A catch that stops the handle of a coin mechanism from being turned back.

- Datum: its pivot axis; x toward its working end, y away from the ratchet.
- Pivot: fixed post 6 mm across, with 2.3 mm between a shoulder and a 9 mm washer.
- Ratchet: axis at x 23.6, y -13.3; root radius 13.5 mm, tip radius 16 mm; teeth 18 degrees apart, 2.4 mm thick, with faces undercut 6 degrees. The teeth push the catch toward its pivot.
- Spring: a hook of 0.7 mm wire presses toward the ratchet at x 11.6, and needs a straight edge there at y 6.
- Load: 5 N m on the ratchet, or 313 N at a tooth's tip.
- Duty: 15 lifts a sale, 50,000 sales, greased, indoors.
- Quantity: 20,000 a year.

A flat lever with one hole is quickest to blank from strip. It is 2 mm thick, which leaves 0.3 mm of end play on the post. The steel is C45, hardened, because the end rubs over 15 teeth in every sale.

The working end lies at x 22.9, almost level with the pivot, and slopes 10 degrees so that the undercut tooth lies flat on it. The tooth's push therefore passes about 2 mm from the pivot's axis, on the ratchet's side, and draws the catch in instead of lifting it. The underside is hollowed to clear the tips of the neighbouring teeth. That leaves a neck about 3.3 mm deep, with its middle some 3.5 mm off the line of force. At 313 N it carries 47 MPa in compression and about 300 MPa in bending, which hardened C45 stands.

The eye is 12 mm across around a 6.3 mm hole. Bearing pressure on the post is 313 / (6 x 2) = 26 MPa. The back edge is straight at y 6 for the spring's hook.

The part in FreeCAD (millimetres):

```python
"""Pawl."""

import FreeCAD as App
import Part
from FreeCAD import Vector

PIVOT_PLAY = 0.3
STRIP = 2
PAWL = [(-6, -6, 5.9), (4, -6, 4), (12, 1.6, 6), (17.6, 2.9, 3), (23.1, -0.33, 0.5), (22, 6, 2.5), (-6, 6, 5.9)]
PAWL_PIN = 6

hole = PAWL_PIN + PIVOT_PLAY

points = [Vector(x, y, 0) for x, y, radius in PAWL]
part = Part.Face(Part.makePolygon(points + points[:1])).extrude(Vector(0, 0, STRIP))
for x, y, radius in PAWL:
    corner = Vector(x, y, STRIP / 2)
    edge = min(part.Edges, key=lambda e: e.CenterOfMass.distanceToPoint(corner))
    part = part.makeFillet(radius, [edge])

result = part.cut(Part.makeCylinder(hole / 2, STRIP))
Part.show(result)
```
